Our valve needs a stem that rises without turning, driven by a nut that turns without rising. Measure up from the stem's lower end, valve shut.

- The compressor has a hexagonal pocket, 14.2 mm across flats and 7.2 mm deep, with a 3.3 mm cross hole at 3. It takes the thrust on its floor, and a 3 mm grooved pin must hold the two together.
- The drive nut is M12 x 1.75, left-hand, from 15.5 to 45. The stem must stop against its underside after rising 8 mm.
- An M8 stop nut, 9 mm high, must sit firmly with its lower face at 46.
- An indicator with a 5.9 mm bore, 12 mm deep, rests on the stop nut and must neither turn nor come off.

Thrust is 2,100 N, and torque up to 4 N m at the open stop. Some acid vapour gets in. Plan for 5,000 a year.

Turning from 14 mm hexagon bar in 316 stainless gives the key for nothing: the lowest 7.5 mm keep the bar's flats and fit the pocket with 0.1 mm a side. Their upper face is also the open stop, as 7.5 plus 8 mm of lift meets the nut at 15.5.

Above comes a 9.4 mm relief, 4 mm long, to run the thread out. It is the weakest section under thrust, at 30 MPa (2,100 N on 69 mm²). The M12 thread ends in a shoulder at 46, and the stop nut is screwed hard against it, so its height needs no setting.

The M8 neck ends at 55, level with the stop nut's top. The last 11 mm are knurled at 6 mm and bite into the indicator's 5.9 mm bore. A 3 mm cross hole at 3 grips the pin.

The model, in CadQuery:

```python
"""Stem. Its hexagon is keyed and pinned in the compressor, and meets the drive nut when the valve is wide open."""

import math

import cadquery as cq

LIFT = 8
LEDGE_Z = 48
BOWL_DEPTH = 5.5
SEAT_Z = LEDGE_Z - BOWL_DEPTH
STEM_SEAT = 19
PIN_D = 3
PIN_Z = 3
SCREW_D = 12
SCREW_CHAMFER = 0.8
RELIEF_D = 9.4
RELIEF_L = 4
STEM_Z, STEM_AF = SEAT_Z + STEM_SEAT, 14
TIP_D = 8
TIP_CHAMFER = 1
TIP_RELIEF_D = 6.2
TIP_RELIEF_L = 2.5
KNURL_D = 6
KNURL_L = 11
KNURL_CHAMFER = 0.5
NUT_Z = 77
NUT_TOP = 106.5
STOP_H = 9
OVERTRAVEL = 1
STOP_Z = NUT_TOP + OVERTRAVEL
STEM_HEX_H, STEM_SHOULDER = NUT_Z - LIFT - STEM_Z, STOP_Z - STEM_Z


def lathe(*points):
    """A solid of revolution from a straight-sided half section in the XZ plane."""
    return cq.Workplane("XZ").polyline(points).close().revolve(360, (0, 0, 0), (0, 1, 0))


screw, relief, tip, neck, knurl = SCREW_D / 2, RELIEF_D / 2, TIP_D / 2, TIP_RELIEF_D / 2, KNURL_D / 2
start, tip_start, step = STEM_HEX_H + RELIEF_L, STEM_SHOULDER + TIP_RELIEF_L, STEM_SHOULDER + STOP_H
end = step + KNURL_L
stem = (
    cq.Workplane("XY")
    .polygon(6, STEM_AF / math.cos(math.pi / 6))
    .extrude(STEM_HEX_H)
    .union(lathe((0, STEM_HEX_H), (relief, STEM_HEX_H), (relief, start), (screw, start), (screw, STEM_SHOULDER - SCREW_CHAMFER),
                 (screw - SCREW_CHAMFER, STEM_SHOULDER), (neck, STEM_SHOULDER), (neck, tip_start), (tip, tip_start), (tip, step - TIP_CHAMFER),
                 (knurl, step), (knurl, end - KNURL_CHAMFER), (knurl - KNURL_CHAMFER, end), (0, end)))
    .cut(cq.Workplane("XZ", origin=(0, 0, PIN_Z)).circle(PIN_D / 2).extrude(STEM_AF, both=True))
)

result = stem
```
